- Carries and drives one rear wheel of a loaded cart. 80 a year.
- Datum: the outer bearing's mounting face; distances run outward.
- Two bearings of 35 mm bore, locked by set screws. The outer one's ring ends at 44.4, with its load centre at 19. The inner one's ring ends at -176.4, its inboard side.
- Chain sprocket from 44.4 to 83, wheel hub from 83 to 130, then a 2 mm shim. Both bores are 35 mm with a keyway for a 10 x 8 mm key.
- Wheel load: up to 6.35 kN at 125.5, always upward while the shaft turns.
- Chain pull: up to 3.8 kN at 48.8, when braking at 288 N m.
- The wheel must not come off if the set screws slacken.
- Outer end inside the tyre's face, at 170.

Bending is worst at the outer bearing: 6,350 x 106.5 + 3,800 x 29.8 = 789,000 N mm. On a 35 mm shaft that gives 187 MPa, reversing at every turn. Plain mild steel endures only about 170 MPa of that, even polished, and would crack in time, so I use 42CrMo4 bar, bought quenched and tempered.

The shaft is plain, 34.97 mm in diameter and 322.4 mm long. With no shoulder, the only notches at the outer bearing are the marks of its set screws at 38, where the bending is down to 142 MPa, and everything slides on from the ends.

One keyway, 70 mm long and 5 mm deep, serves both sprocket and hub. Torque passes directly between them and never reaches the bearings. The keyway starts at 52, outside the bearing, where the bending has already fallen.

Two circlip grooves, 33 mm in diameter, hold the stack: one behind the inner bearing's ring, one outside the shim. If the set screws slacken, the inner clip still stops the shaft from drawing out. Both grooves lie beyond the loaded length.

The model, in CadQuery:

```python
"""Wheel shaft. 42CrMo4 bar as sold, quenched and tempered; z = 0 is its inner end, at -183.4 from the datum.

The places below run from the cart's middle, with the datum at 302.
"""

import cadquery as cq

SHAFT_D, SHAFT_PLAY, SHAFT_END = 35, 0.03, 441
PILOT_END = 432
SHIM = (35.2, 45, 2)  # DIN 988, picked to take up what the welded frame and the bearings leave
SHAFT_KEY, KEY_Y = (10, 8, 5, 70), 389  # DIN 6885 A: width, height, depth in the shaft, length
CLIP_GROOVE = 33
CLIP_WIDTH = 1.6
UCF_LENGTH = 44.4
INNER_PLATE_Y = 170
SHAFT_START = INNER_PLATE_Y - UCF_LENGTH - 7
SHAFT_LENGTH = SHAFT_END - SHAFT_START
CLIP_Y = (INNER_PLATE_Y - UCF_LENGTH - CLIP_WIDTH, PILOT_END + SHIM[2])


def keyway(shaft, key, z):
    """The seat of a round-ended key on the +x side of a shaft along z."""
    width, height, depth, length = key
    return (
        cq.Workplane("YZ", origin=(shaft / 2 - depth, 0, z))
        .slot2D(length, width, 90)
        .extrude(height)
    )


d = SHAFT_D - SHAFT_PLAY
shaft = cq.Workplane("XY").circle(d / 2).extrude(SHAFT_LENGTH).edges("%CIRCLE").chamfer(1)
for y in CLIP_Y:
    z = y - SHAFT_START
    groove = (
        cq.Workplane("XY", origin=(0, 0, z))
        .circle(SHAFT_D / 2)
        .circle(CLIP_GROOVE / 2)
        .extrude(CLIP_WIDTH)
    )
    shaft = shaft.cut(groove)
shaft = shaft.cut(keyway(SHAFT_D, SHAFT_KEY, KEY_Y - SHAFT_START))

result = shaft
```
